Twelve of these carry the coils in a servo motor, 600,000 a year. Each insulates 73 turns of round wire, 0.34 mm over the enamel, from a steel tooth; the winding is tested at 1,500 V.

Measure from the motor's axis and the tooth's mid-length. The tooth is 2.6 wide and 36.4 long. Its root is 10.1 from the axis, and the piece goes on from outside. The teeth stand 30° apart, with a 0.25 film between coils.

A steel ring at 160 °C then slides on from the front, with flats 17.2 from the axis and a notch over each tooth, 2.64 wide and reaching 17.5 from the axis. It needs guiding on, and a stop at the back. The housing's bore is 19 in radius.

Behind, a circuit ring rests on this piece, its face 22.4 from mid-length. Two 0.6 mm pins for the coil's ends enter it, 17.3 from the axis and 1.65 either side of centre.

The slot is narrow, so every tenth of wall costs copper. PA6 fills 0.6 mm walls, and it melts at about 220 °C, above the ring's 160. It is injection moulded.

The window is 36.8 x 2.7 mm, an easy slide over the tooth. Between the flanges are 5.8 mm, just enough for 17 turns of 0.34. The outer flange stands 2.85 mm out from the window at the sides and the inner one only 1.15, because the slot narrows toward the axis. Both leave about 0.2 mm to the slot's middle, where the film lies.

A wedge 0.3 high in front leads the ring's notch onto the tooth. A block behind stops the ring and holds the pins in 0.56 mm holes, 2 deep, so that they press in. A lug 0.9 long on the block carries the circuit ring. The groove across the block, 0.5 deep, takes the stub of the gate.

The part in CadQuery (millimetres):

```python
"""Bobbin."""

import cadquery as cq

SHEET = 0.35
LAYERS = 104
STACK = SHEET * LAYERS
TOOTH_WIDE = 2.6
TOOTH_ROOT = 10.1
YOKE_FLAT = 17.2
BOBBIN_WALL = 0.6
BOBBIN_PLAY = 0.1
BOBBIN_HIGH = YOKE_FLAT - BOBBIN_PLAY - TOOTH_ROOT
BOBBIN_SPAN = STACK + 4 * BOBBIN_PLAY
BOBBIN_WINDOW = TOOTH_WIDE + BOBBIN_PLAY
INNER_FLANGE, OUTER_FLANGE = (1.15, 1.9), (2.85, 3.1)  # how far each stands out from the window, at the sides and at the ends
BOBBIN_END = BOBBIN_SPAN / 2 + OUTER_FLANGE[1]
GUIDE_HIGH, GUIDE_NOSE = 0.3, 1.2  # a wedge in front leads the yoke's notch onto the tooth
TERMINAL_WIDE, TERMINAL_HIGH = 5.2, 2.1  # the block behind, which holds the pins and stops the yoke
GATE_AT, GATE_GROOVE, GATE_SUNK = BOBBIN_END - OUTER_FLANGE[1] / 2, 1.7, 0.5  # a groove across it takes the stub of the gate
SEAT_WIDE, SEAT_HIGH = 1.2, 0.9  # the lug on it that carries the connection board
COIL_TOP = BOBBIN_HIGH - BOBBIN_WALL
PIN_D = 0.6
PIN_PRESS = 0.04
PIN_DEEP = 2
PIN_Y, PIN_Z = BOBBIN_WINDOW / 2 + BOBBIN_WALL - PIN_D / 2, COIL_TOP + 0.8


def bobbin_window():
    return cq.Workplane("XY").rect(BOBBIN_SPAN, BOBBIN_WINDOW).extrude(BOBBIN_HIGH)


def round_window(side, end, start, high):
    """A rounded block that stands so far from the bobbin's window."""
    return (
        cq.Workplane("XY", origin=(0, 0, start))
        .rect(BOBBIN_SPAN + 2 * end, BOBBIN_WINDOW + 2 * side)
        .extrude(high)
        .edges("|Z")
        .fillet(side)
    )


PINS = [(-PIN_Y, PIN_Z), (PIN_Y, PIN_Z)]  # as (y, z) on the bobbin: for the coil's start, and for its finish


def bobbin_skin():
    """x runs to the back from the tooth's mid-length, z out along the tooth from its root, 10.1 from the motor's axis."""
    bobbin = (
        round_window(*INNER_FLANGE, 0, BOBBIN_WALL)
        .union(round_window(BOBBIN_WALL, BOBBIN_WALL, 0, BOBBIN_HIGH))
        .union(round_window(*OUTER_FLANGE, COIL_TOP, BOBBIN_WALL))
    )
    # Guide for the yoke
    guide = (
        cq.Workplane("XY", origin=(0, 0, BOBBIN_HIGH))
        .polyline([
            (-BOBBIN_SPAN / 2, TOOTH_WIDE / 2),
            (-BOBBIN_END, GUIDE_NOSE / 2),
            (-BOBBIN_END, -GUIDE_NOSE / 2),
            (-BOBBIN_SPAN / 2, -TOOTH_WIDE / 2),
        ])
        .close()
        .extrude(GUIDE_HIGH)
    )
    # Terminal block, and the seat of the connection board
    terminal = cq.Workplane("XY", origin=(BOBBIN_SPAN / 2, 0, COIL_TOP)).box(
        OUTER_FLANGE[1], TERMINAL_WIDE, TERMINAL_HIGH, centered=(False, True, False)
    )
    seat = cq.Workplane("XY", origin=(BOBBIN_END, 0, COIL_TOP)).box(
        SEAT_HIGH, SEAT_WIDE, TERMINAL_HIGH, centered=(False, True, False)
    )
    return bobbin.union(guide).union(terminal).union(seat)


def pin_holes():
    return (
        cq.Workplane("YZ", origin=(BOBBIN_END, 0, 0))
        .pushPoints(PINS)
        .circle((PIN_D - PIN_PRESS) / 2)
        .extrude(-PIN_DEEP)
    )


gate_groove = (
    cq.Workplane("XY", origin=(GATE_AT, 0, COIL_TOP + TERMINAL_HIGH))
    .rect(GATE_GROOVE, TERMINAL_WIDE)
    .extrude(-GATE_SUNK)
)

result = bobbin_skin().cut(bobbin_window()).cut(pin_holes()).cut(gate_groove)
```
